A switchgear truck is held in its cell by a swinging latch that drops over a drive block on the truck's middle line. The latch hangs on a cross pin between the two walls of a guide channel. This part keeps it in the middle; one sits on each side of the latch.

- Pin: Ø15.94 mm. It carries the latch's load, so this part sees only light side thrust.
- Channel: inner faces 80 mm apart.
- Latch: 10 mm thick, with a Ø16 hole. It must swing freely by 15° and may drift by 0.6 mm at most to either side.
- The pin is pushed in from the side, after the latch and this part are in place.
- Room round the pin's axis: Ø32 mm.
- Dry indoor air, no lubrication.
- 600 trucks a year, so 1,200 pieces.

The latch has to stay within 0.6 mm of the middle and still swing, so the length decides this part: (80 - 10) / 2 - 0.6 = 34.4 mm. With one on each side, the latch has 1.2 mm of play in all.

It is a plain tube, turned from bright bar in free-cutting steel, since it carries only side thrust. The bore is 16.2 mm. That leaves 0.26 mm on the pin, which can be pushed through without lining the tube up exactly.

The outside is 21 mm, for a wall of 2.4 mm. The latch's hole is Ø16, so the end face bears on solid plate all round it. Chamfers of 0.4 mm on both ends, inside and out, lead the pin in and take off the burrs. Zinc plating is enough for dry indoor air.

The model, in OpenSCAD:

```openscad
// Racking spacer.

$fn = 96;

EDGE = 0.4;  // chamfer on turned ends
SKIN = 3;
GUIDE_X = 43;
RACK_PIN_D = 16;
RACK_T = 10;
RACK_PLAY = 0.6;

module spacer(outside, bore, length) {
    ro = outside / 2;
    ri = bore / 2;
    rotate_extrude()
        polygon([
            [ri + EDGE, 0],
            [ro - EDGE, 0],
            [ro, EDGE],
            [ro, length - EDGE],
            [ro - EDGE, length],
            [ri + EDGE, length],
            [ri, length - EDGE],
            [ri, EDGE]
        ]);
}

spacer(21, RACK_PIN_D + 0.2, GUIDE_X - SKIN - RACK_T / 2 - RACK_PLAY);
```
